Job: fill the round opening in the robot's shell around a camera lens, protect the lens, and keep its view wide. Three cameras a robot make 600 pieces a year.

Everything is on the lens axis, measured outward from the front face of the camera's bracket. The lens is 14 mm across and its tip is at 26 mm. The shell is an upright cylinder of 265 mm radius: its outer surface is at 29 mm on the axis, and at 27.7 mm at the opening's left and right edges; the opening in it is 53 mm across, and the piece must not rub there. The bracket is steel and has a 14.5 mm hole for the lens and two 3.2 mm holes, 15 mm to either side. Screws can come only from behind, through camera and bracket, and stand about 7 mm out of the bracket.

It is wiped with disinfectant and catches some stray UV. Nothing on it may glare into the lens.

Everything here is round and on one axis, and 600 a year of so simple a shape do not pay for a mould. I turn it from black acetal rod, which cuts cleanly and throws little light back; how it bears disinfectant and stray UV is to be tested.

At 51 mm across it has 1 mm of play all round in the opening. It is 30 mm long, so its face stands 1 mm out of the shell at top and bottom, and 2.3 mm at the left and right, where the shell curves back, and it fills the opening to its full depth. The lens tip then lies 4 mm behind the face, safe from walls and door frames.

The bore is 14.5 mm and opens at 90 degrees to 19 mm at the front. From the middle of the lens tip, that leaves a free view of about 67 degrees to each side. The outer edge has a 1 mm chamfer.

From behind, two 2.3 mm pilot holes, 13 mm deep, take 2.9 mm tapping screws, so it needs no inserts.

The model, in build123d:

```python
"""Camera housing."""

from math import radians, tan
from build123d import *

DRILL_POINT = 118
TAPPING_PILOT = {2.9: 2.3, 3.5: 2.8}
PORT_D = 53
HOUSING_D, HOUSING_L, HOUSING_EDGE, HOUSING_FUNNEL_D, HOUSING_BORE, HOUSING_PILOT = PORT_D - 2, 30, 1, 19, 14.5, 13
CAMERA_SCREW_PITCH = 30
UP = (Align.CENTER, Align.CENTER, Align.MIN)
DOWN = (Align.CENTER, Align.CENTER, Align.MAX)
FLIP = Rot(180, 0, 0)


def grid(pitches, centre=(0, 0)):
    """The corners of a rectangle of holes; a pitch of 0 gives a pair."""
    xs, ys = (sorted({-p / 2, p / 2}) for p in pitches)
    return [(centre[0] + x, centre[1] + y) for x in xs for y in ys]


def from_below(points, z):
    return [Pos(x, y, z) * FLIP for x, y in points]


def blind(places, d, depth):
    """Blind holes that end in the drill's point."""
    with Locations(*places):
        Cylinder(d / 2, depth, align=DOWN, mode=Mode.SUBTRACT)
        with Locations((0, 0, -depth)):
            Cone(0, d / 2, d / 2 / tan(radians(DRILL_POINT / 2)), align=DOWN, mode=Mode.SUBTRACT)


def rims(builder, d):
    return builder.edges().filter_by(GeomType.CIRCLE).filter_by(lambda e: abs(2 * e.radius - d) < 1e-3).sort_by(Axis.Z)


with BuildPart() as housing:
    Cylinder(HOUSING_D / 2, HOUSING_L, align=UP)
    chamfer(rims(housing, HOUSING_D)[-1], HOUSING_EDGE)
    with Locations((0, 0, HOUSING_L)):
        CounterSinkHole(HOUSING_BORE / 2, HOUSING_FUNNEL_D / 2, counter_sink_angle=90)
    blind(from_below(grid((CAMERA_SCREW_PITCH, 0)), 0), TAPPING_PILOT[2.9], HOUSING_PILOT)

result = housing.part
```
